Under the 52 mm square air cylinder of a robot's wrist, a frame must carry the pivot on which the tool flips 90°, from upright to face down; 300 are needed a year. From the rod's axis at the cylinder's lower face, four M5 screws arrive at ±20 x ±20 mm, reaching 9.5 mm past the face; a 16 mm square rod clevis moves between 6 and 78 mm below it; and the pivot lies 98 mm below and 20 mm towards the tool, taking a swinging knuckle 27.8 mm wide on a shoulder screw of 8 x 50 mm with a 13 mm head. Two M6 stop bolts must meet the swinging parts 26 mm above the pivot, 8 mm either side of centre, with up to 2 kN in an emergency stop, and a hose bracket needs two M3 threads on one side face, 7 mm below the cylinder, 8 mm towards the tool and 4 mm away from it.

The knuckle, the rod's linkage and the stops all need the same middle space. I start from a 6061-T6 block, 52 mm wide like the cylinder, and mill a 28 mm slot from each edge. That leaves two 12 mm cheeks and, between them, an 8 mm web that holds the stop bolts.

The worst stop load, 2 kN at 6 mm from a cheek, bends the web by about 9.4 N m. Over some 20 mm of its height, less the 6 mm thread, that is roughly 63 MPa, well below the alloy's yield of about 240 MPa.

A 24 mm hole in the roof lets the clevis rise through; it measures 22.6 mm across its corners. The cheeks taper towards the pivot. One has a 2 mm deep recess for the screw's head, so the 50 mm shank ends flush with the other cheek. The cylinder's screws enter M5 threads 11 mm deep. The slots' 6.5 mm corner radii suit a 13 mm cutter.

The part in FreeCAD (millimetres):

```python
"""Wrist fork. The rod's axis meets the cylinder's lower face at (12, 0, -86); z points up, and the tool is towards -x."""

import math

import FreeCAD as App
import Part
from FreeCAD import Vector

X, Y, Z = Vector(1, 0, 0), Vector(0, 1, 0), Vector(0, 0, 1)


def about(middle, half):
    return middle - half, middle + half


PITCH = {3: 0.5, 4: 0.7, 5: 0.8, 6: 1, 8: 1.25, 10: 1.5, 12: 1.75, 20: 1.5}
LEAD_IN = 0.4
ADAPTER_T = 11
WRIST_X = 12
WRIST_W = 52
WRIST_BOLT = 20
WRIST_CYLINDER_L = 75
FORK_TOP = -ADAPTER_T - WRIST_CYLINDER_L
PIVOT = (-8, -184)
FORK_GAP = 28
FORK_WEB = (-14, -6)
FORK = [(-14, FORK_TOP), (38, FORK_TOP), (38, FORK_TOP - 20, 40), (13, -190, 8), (-4, -199, 8), (-22, -194, 8), (-22, -176, 8), (-14, -169, 10)]
PIVOT_L = 50
PIVOT_SPOT = 14
WRIST_STOP_Y = 8
WRIST_STOP_Z = 26
COUPLING_SCREWS = ((4, 16), -93)


def grid(*axes):
    """Every point with these x, y and z; each is a number or several."""
    xs, ys, zs = [a if isinstance(a, (tuple, list)) else [a] for a in axes]
    return [Vector(x, y, z) for x in xs for y in ys for z in zs]


def rect(u, v, radius=0):
    return [(u[0], v[0], radius), (u[1], v[0], radius), (u[1], v[1], radius), (u[0], v[1], radius)]


def across(axis, at, u, v):
    """A point on the plane across an axis: (y, z) for x, (x, z) for y."""
    return Vector(at, u, v) if axis == "x" else Vector(u, at, v)


def profile(axis, at, outline):
    points = [across(axis, at, *corner[:2]) for corner in outline]
    corners = []
    for i, p in enumerate(points):
        radius = outline[i][2] if len(outline[i]) > 2 else 0
        if not radius:
            corners.append((p, None, p))
            continue
        a = (points[i - 1] - p).normalize()
        b = (points[(i + 1) % len(points)] - p).normalize()
        half = a.getAngle(b) / 2
        setback = radius / math.tan(half)
        middle = p + (a + b).normalize() * (radius / math.sin(half) - radius)
        corners.append((p + a * setback, middle, p + b * setback))

    edges = []
    for i, (start, middle, end) in enumerate(corners):
        edges.append(Part.LineSegment(corners[i - 1][2], start).toShape())
        if middle is not None:
            edges.append(Part.Arc(start, middle, end).toShape())
    return Part.Face(Part.Wire(edges))


def prism(axis, span, outline):
    """Extrudes an outline along an axis."""
    direction = {"x": X, "y": Y}[axis]
    return profile(axis, min(span), outline).extrude(direction * abs(span[1] - span[0]))


def drill(shape, points, along, d, depth):
    for p in points:
        shape = shape.cut(Part.makeCylinder(d / 2, depth, p, along))
    return shape


def tap(shape, points, along, d, depth):
    """Blind threads; the tap drill goes three pitches deeper."""
    shape = drill(shape, points, along, d, depth)
    return drill(shape, points, along, round(d - PITCH[d], 1), depth + 3 * PITCH[d])


def lead_in(shape, points, along, d):
    for p in points:
        shape = shape.cut(Part.makeCone(d / 2 + LEAD_IN, d / 2 - LEAD_IN, 2 * LEAD_IN, p, along))
    return shape


def ream(shape, points, along, d, depth):
    """A reamed or bored seat, chamfered at its mouth."""
    shape = drill(shape, points, along, d, depth)
    return lead_in(shape, points, along, d)


def upright(pattern, y):
    """A pattern of (x, z) on the plane at y."""
    return grid(pattern[0], y, pattern[1])


WRIST_SCREWS = about(WRIST_X, WRIST_BOLT), about(0, WRIST_BOLT)

gap = about(0, FORK_GAP / 2)
fork = prism("y", about(0, WRIST_W / 2), FORK)
fork = fork.cut(prism("x", (FORK_WEB[1], 40), rect(gap, (-230, FORK_TOP - 14), 6.5)))
fork = fork.cut(prism("x", (-40, 0), rect(gap, (-230, PIVOT[1] + WRIST_STOP_Z - 7), 6.5)))
fork = fork.removeSplitter()
fork = drill(fork, grid(WRIST_X, 0, FORK_TOP), -Z, 24, 22)
fork = drill(fork, grid(PIVOT[0], -WRIST_W / 2, PIVOT[1]), Y, PIVOT_SPOT, WRIST_W - PIVOT_L)
fork = ream(fork, grid(PIVOT[0], WRIST_W / 2 - PIVOT_L, PIVOT[1]), Y, 8, PIVOT_L)  # H7
fork = drill(fork, grid(FORK_WEB[0], about(0, WRIST_STOP_Y), PIVOT[1] + WRIST_STOP_Z), X, 6, FORK_WEB[1] - FORK_WEB[0])
fork = tap(fork, grid(*WRIST_SCREWS, FORK_TOP), -Z, 5, 11)
fork = tap(fork, upright(COUPLING_SCREWS, -WRIST_W / 2), Y, 3, 6)

result = fork
Part.show(result)
```
